On a drill rig, the boom turns on an upright 60 mm pin that stands in a horizontal shelf, 25 mm thick. Two posts hold this shelf up from the deck, with their inner faces 40 mm to either side of the pin's axis. Measured from that axis and the deck's top, the shelf's underside lies 130 mm up, the front face of an upright back plate stands 140 mm behind, and the deck runs on 340 mm ahead. The boom bears down with up to 240 kN through a ring of 90 mm diameter round the pin, and the pin's hole must stay open from below; 80 posts are needed a year, for wet and gritty mines.

The load stands 140 mm out from the back plate, so a post has to carry it straight down and also keep the shelf from tipping forward. A flat piece of 25 mm S355, laser-cut and welded on three edges, does both.

Its top edge is 170 mm long and starts 30 mm ahead of the pin's axis, so the load, which spreads at 45° through the shelf from the ring's edge, meets 75 mm of it. If only that length works, 120 kN gives 120,000/(75 × 25) = 64 MPa. The foot is longer, 280 mm, and reaches 140 mm ahead of the pin. The sloping front edge joins the two and leaves out plate that would carry little. There are no holes or bends, so one cut finishes the piece.

CAD program (build123d, mm):

```python
"""Shelf post.

y runs backward from the rig's front axle and z up from the ground:
the pin's axis stands at y = 160, and the deck's top lies at z = 815.
"""

from functools import cache
from build123d import *

PLATE = 25
FRONT_TOP = 790
SUPPORT_Y, SUPPORT_Z = 300, FRONT_TOP + PLATE
SWING_FOOT = 970


def outline(*corners, mode=Mode.ADD):
    """A polygon through (u, v); a third number rounds that corner."""
    face = Face(Wire.make_polygon([corner[:2] for corner in corners]))
    for u, v, *radius in corners:
        if radius:
            face = face.fillet_2d(radius[0], [face.vertices().sort_by_distance((u, v, 0))[0]])
    add(face, mode=mode)


@cache
def make_shelf_post():
    with BuildPart() as part:
        with BuildSketch(Plane.YZ):
            outline((20, SUPPORT_Z), (SUPPORT_Y, SUPPORT_Z), (SUPPORT_Y, SWING_FOOT - PLATE), (130, SWING_FOOT - PLATE))
        extrude(amount=PLATE)
    return part.part


result = make_shelf_post()
```
